- The top plate of a bent, welded box boom. Datum: the foot pin, x toward the nose.
- Its outer face rises from a 130 foot boss at 44.6°, then falls at 37.7° to x 2880, y 284. The two lines meet at x 1378, y 1445.
- Side plates: 240 over their outsides on the outer leg, spreading to 330 at the foot over the lower leg's first 1,500. They are cut to suit the bend.
- Two 20 thick cylinder lugs pass through on the outer leg, 73 apart inside and 364 long, centred about 830 past the meeting point.
- Pipe clamps on top reach 125.5 from the middle.
- Bending in the box: up to 122 kN m; depth at the bend about 425.
- Falling rock. 40 a year.

This plate is the boom's upper flange. Without any help from the sides it takes 122 kN m / 0.414 m = 295 kN, which on 260 × 10 is 113 MPa. That holds only where the plate is flat. On the bend its middle gives way inward and sheds its pull: inside each side plate only about 0.39 × √(345 × 10) = 23 still works. With the side's own 8 and the 10 overhang, that makes 82 of the 260. Alone, 82 × 10 would see 360 MPa, over the 355 at which S355 yields, so the bend does need the sides. With two 8 × 404 sides and much the same strips below, I is 2 × 820 × 207² + 2 × 8 × 404³ / 12 = 158 × 10⁶ mm⁴, and 122 kN m × 212 mm / I is about 165 MPa. So it is 10 mm S355.

It stands 10 proud of each side plate, which gives the long fillet welds a ledge and carries the clamps' full width. At the foot it widens with the sides, to 350.

One piece runs over the bend, rolled to R350, with no cross seam where the pull is highest. Pull in a curved plate presses it inward in proportion to 1/R, so I keep the radius large. I put the cross-bending at about 0.6 of the 165 MPa, or 100 MPa. That cross-bending still needs a strain gauge.

The lug slots are laser-cut, 366 × 21, and start about 340 beyond the bend. The land between them sets the lugs 73 apart, so their play lies on the outside. The plate drops over the lugs and is then welded round them.

CAD program (FreeCAD, mm):

```python
"""Boom back."""

import math
import FreeCAD as App
import Part
from FreeCAD import Vector

BOOM_LENGTH = 3120
CROWD_BASE = Vector(2090, 1005, 0)
ROOT = 0.1  # fit-up gap where a cut edge meets a bent or round face
LUG_T = 20
LUG_IN = 36.5
SKIN_T, LIP, WEB_T = 10, 10, 8  # top and bottom plates, their overhang, diaphragms
BOOM_HALF, BOOM_FOOT_HALF = 120, 165  # over the side plates: outer leg, foot
LEG_ANGLE = 41
TAPER_END = 1500
BACK_APEX, BACK_R, BACK_END = Vector(1378, 1445, 0), 350, Vector(2880, 284, 0)
BELLY_APEX = Vector(1366, 952, 0)
BELLY_END = Vector(2800, 82, 0)
FOOT_BOSS_D = 130
FOOT_DEPTH = 60
OUTER_WEB_AT = 390
BACK_RIB_AT = 760
SLOT_PLAY = 0.5


def polar(length, angle):
    return Vector(length * math.cos(math.radians(angle)), length * math.sin(math.radians(angle)), 0)


def bearing(way):
    return math.degrees(math.atan2(way.y, way.x))


def toward(start, end, distance, left=0):
    """The point so far from start toward end, and so far to the left of that line."""
    angle = bearing(end - start)
    return start + polar(distance, angle) + polar(left, angle + 90)


def off_boss(centre, diameter, to, left, thickness):
    """Where a plate that runs toward a point begins on a boss: its inner edge lies on the boss, and its outer face passes the centre at 'left'."""
    angle = bearing(to - centre) - math.degrees(math.asin(left / (to - centre).Length))
    return centre + polar(math.sqrt((diameter / 2) ** 2 - (abs(left) - thickness) ** 2), angle) + polar(left, angle + 90)


def span(start, angle, a, b):
    """How far it is from start, along the angle, to the line through a and b."""
    return (a - start).cross(b - a).z / polar(1, angle).cross(b - a).z


ORIGIN = Vector(0, 0, 0)
BACK_START = off_boss(ORIGIN, FOOT_BOSS_D, BACK_APEX, FOOT_DEPTH, SKIN_T)
LOWER_BACK = bearing(BACK_APEX - BACK_START)
OUTER_BACK = bearing(BACK_END - BACK_APEX)
MID_BACK = (LOWER_BACK + OUTER_BACK) / 2
BEND_CENTRE = BACK_APEX + polar(BACK_R / math.cos(math.radians(LOWER_BACK - OUTER_BACK) / 2), MID_BACK - 90)


def back_line(left):
    """The line of the back moved to its left: its start, three points on its bend, and its end."""
    bend = [BEND_CENTRE + polar(BACK_R + left, angle + 90) for angle in (LOWER_BACK, MID_BACK, OUTER_BACK)]
    return [BACK_START + polar(left, LOWER_BACK + 90), *bend, BACK_END + polar(left, OUTER_BACK + 90)]


def boom_skin(thickness):
    half = BOOM_FOOT_HALF + LIP
    a, b = back_line(0), back_line(-thickness)
    section = Part.Wire([edge.toShape() for edge in (
        Part.LineSegment(a[0], a[1]),
        Part.Arc(a[1], a[2], a[3]),
        Part.LineSegment(a[3], a[4]),
        Part.LineSegment(a[4], b[4]),
        Part.LineSegment(b[4], b[3]),
        Part.Arc(b[3], b[2], b[1]),
        Part.LineSegment(b[1], b[0]),
        Part.LineSegment(b[0], a[0]),
    )])
    skin = Part.Face(section).translated(Vector(0, 0, -half)).extrude(Vector(0, 0, 2 * half))

    # along the lower leg, and across the boom
    plan = [(0, half), (TAPER_END, BOOM_HALF + LIP), (BOOM_LENGTH, BOOM_HALF + LIP)]
    points = [polar(s, LEG_ANGLE) + Vector(0, 0, w) for s, w in [(s, -w) for s, w in plan] + plan[::-1]]
    outline = Part.Face(Part.makePolygon(points + points[:1]))
    outline.translate(polar(-BOOM_LENGTH, LEG_ANGLE - 90))
    return skin.common(outline.extrude(polar(2 * BOOM_LENGTH, LEG_ANGLE - 90)))


# the diaphragms stand square on the belly plate
WEB_ANGLE = bearing(BELLY_END - BELLY_APEX)
OUTER_WEB = toward(BELLY_APEX, BELLY_END, OUTER_WEB_AT, SKIN_T)
BACK_RIB = toward(BELLY_APEX, BELLY_END, BACK_RIB_AT, SKIN_T)


def under_back(foot, face):
    """How far ahead of the crowd cylinder's base pin a face of a diaphragm meets the back plate."""
    foot = foot + polar(face, WEB_ANGLE)
    return span(CROWD_BASE + polar(CROWD_LUG_H + SKIN_T, OUTER_BACK - 90), OUTER_BACK, foot, foot + polar(1, WEB_ANGLE + 90))


CROWD_LUG_H = span(CROWD_BASE, OUTER_BACK - 90, BACK_APEX, BACK_END)
CROWD_LUG_SPAN = under_back(OUTER_WEB, WEB_T), under_back(BACK_RIB, 0)
LUG_SLOT_L, LUG_SLOT_W = CROWD_LUG_SPAN[1] - CROWD_LUG_SPAN[0] + 4 * SLOT_PLAY, LUG_T + 2 * SLOT_PLAY
LUG_SLOTS = [((CROWD_BASE - BACK_END).dot(polar(1, OUTER_BACK)) + sum(CROWD_LUG_SPAN) / 2, side * (LUG_IN - ROOT + LUG_SLOT_W / 2)) for side in (1, -1)]

plate = boom_skin(SKIN_T)
back_frame = App.Placement(BACK_END, App.Rotation(Vector(0, 0, 1), OUTER_BACK))
for along, across in LUG_SLOTS:
    slot = Part.makeBox(LUG_SLOT_L, 4 * SKIN_T, LUG_SLOT_W, Vector(along - LUG_SLOT_L / 2, -2 * SKIN_T, across - LUG_SLOT_W / 2))
    plate = plate.cut(slot.transformed(back_frame.toMatrix()))

result = plate
Part.show(result)
```
